The foot plate of a 100 by 5 mm aluminium mast on a moored buoy. The mast comes off for transport and must go back facing the same way, because a wind vane sits on top.

Origin on the mast's axis:
- The tube stands on the plate and is joined to it for good. Three 6 mm gussets at 0, 120 and 240 degrees reach 42 mm out from the tube.
- Below is a shelf with six fixed M12 studs at radius 78 mm, at 30, 90, 150, 210, 270 and 330 degrees, and an 8 mm dowel at radius 84 mm, 180 degrees.
- The shelf has a 20 mm drain hole in the middle. Rain that gets into the mast must reach it.

A 50 m/s gust bends the mast's foot with 1.7 kN·m. Nothing beyond radius 110 mm, please. Spray and salt; 30 a year.

A gust of 1.7 kN·m has to pass from a welded tube into six studs. The part is a round plate, cut by laser from 15 mm 5052 aluminium, which welds to the mast.

The worst stud takes 2 × 1,700 / (6 × 0.078) = 7.3 kN. It stands 28 mm outside the tube, so the plate bends across that gap. At 15 mm it is 2.25 times as strong there as at 10 mm, and the gussets stiffen it further.

The outside is 200 mm. That supports the gussets to their ends at radius 92 mm and leaves 15 mm of plate outside each stud hole.

The stud holes are 13.5 mm, which lets the mast drop over all six at once. The dowel's hole is only 8.2 mm. Being single, it lets the mast go on one way and sets its direction. Both kinds are drilled after welding, so distortion doesn't move them. A 40 mm hole in the middle leads rain to the shelf's drain.

The part in CadQuery (millimetres):

```python
"""Mast foot."""

from math import cos, radians, sin
import cadquery as cq

FOOT_D = 200
FOOT_T = 15
FOOT_BOLT_R = 78
PIN_R = 84
PIN_PLAY_D = 8.2
CLEAR = {4: 4.5, 6: 6.6, 8: 9, 10: 11, 12: 13.5, 16: 17.5, 20: 21}  # clearance holes, ISO 273: medium, and fine for M20


def polar(r, angle):
    return (r * cos(radians(angle)), r * sin(radians(angle)))


FOOT_HOLES = [polar(FOOT_BOLT_R, 30 + 60 * k) for k in range(6)]
PIN_HOLE = polar(PIN_R, 180)


def ring_plate(outside, inside, thickness, holes, hole_d):
    return (
        cq.Workplane("XY")
        .circle(outside / 2)
        .circle(inside / 2)
        .extrude(thickness)
        .cut(cq.Workplane("XY").pushPoints(holes).circle(hole_d / 2).extrude(thickness))
    )


result = ring_plate(FOOT_D, 40, FOOT_T, FOOT_HOLES, CLEAR[12]).cut(
    cq.Workplane("XY").pushPoints([PIN_HOLE]).circle(PIN_PLAY_D / 2).extrude(FOOT_T)
)
```
